A ring magnet tells a position sensor where a hydraulic piston is. Steel directly behind it would disturb its field, so it needs something non-magnetic in between, at least 5 mm thick.

The magnet is 33 mm outside, 13.5 inside and 8 thick. It sits in a round recess of the steel piston, 34 mm wide and 19 deep. Two M4 screws, 24 mm apart across the centre, pass through the magnet into the piston, and their heads are 4 mm high. The sensor's probe, 10 mm thick, runs through the middle and must not be touched.

Everything lies in hydraulic oil at up to 300 bar on all sides, and moves at 0.5 m/s. Ten a year.

Aluminium isn't magnetic, doesn't mind the oil and doesn't creep under a screw as a plastic would. I cut a disc from 6 mm 5052-H32, a stock thickness just above the 5 mm required.

It has the magnet's own diameter, 33 mm, so the 34 mm recess leaves 0.5 mm all round. In depth, 6 + 8 = 14 of the 19 mm are used. The 4 mm screw heads then stay below the rim.

The central hole is 16 mm and clears the probe by 3 mm on each side. The laser cuts it with the outline.

The two screw holes, 4.5 mm wide and 24 apart, are drilled. They leave 1.75 mm of metal toward the centre and 2.25 toward the rim. That is enough, because the disc is only squeezed: the oil presses equally on all sides.

The model, in CadQuery:

```python
"""Magnet spacer."""

import cadquery as cq

SIDES = (1, -1)
PROBE_BORE = 16
MAGNET_D = 33
MAGNET_SPACER_T = 6
MAGNET_PCD = 24
CLEAR = {3: 3.4, 4: 4.5, 5: 5.5, 6: 6.6, 8: 9, 10: 11, 12: 13.5, 16: 17.5, 20: 22, 24: 26}

MAGNET_SPACER_HOLES = [(side * MAGNET_PCD / 2, 0) for side in SIDES]

result = (
    cq.Workplane("XY")
    .circle(MAGNET_D / 2)
    .circle(PROBE_BORE / 2)
    .pushPoints(MAGNET_SPACER_HOLES)
    .circle(CLEAR[4] / 2)
    .extrude(MAGNET_SPACER_T)
)
```
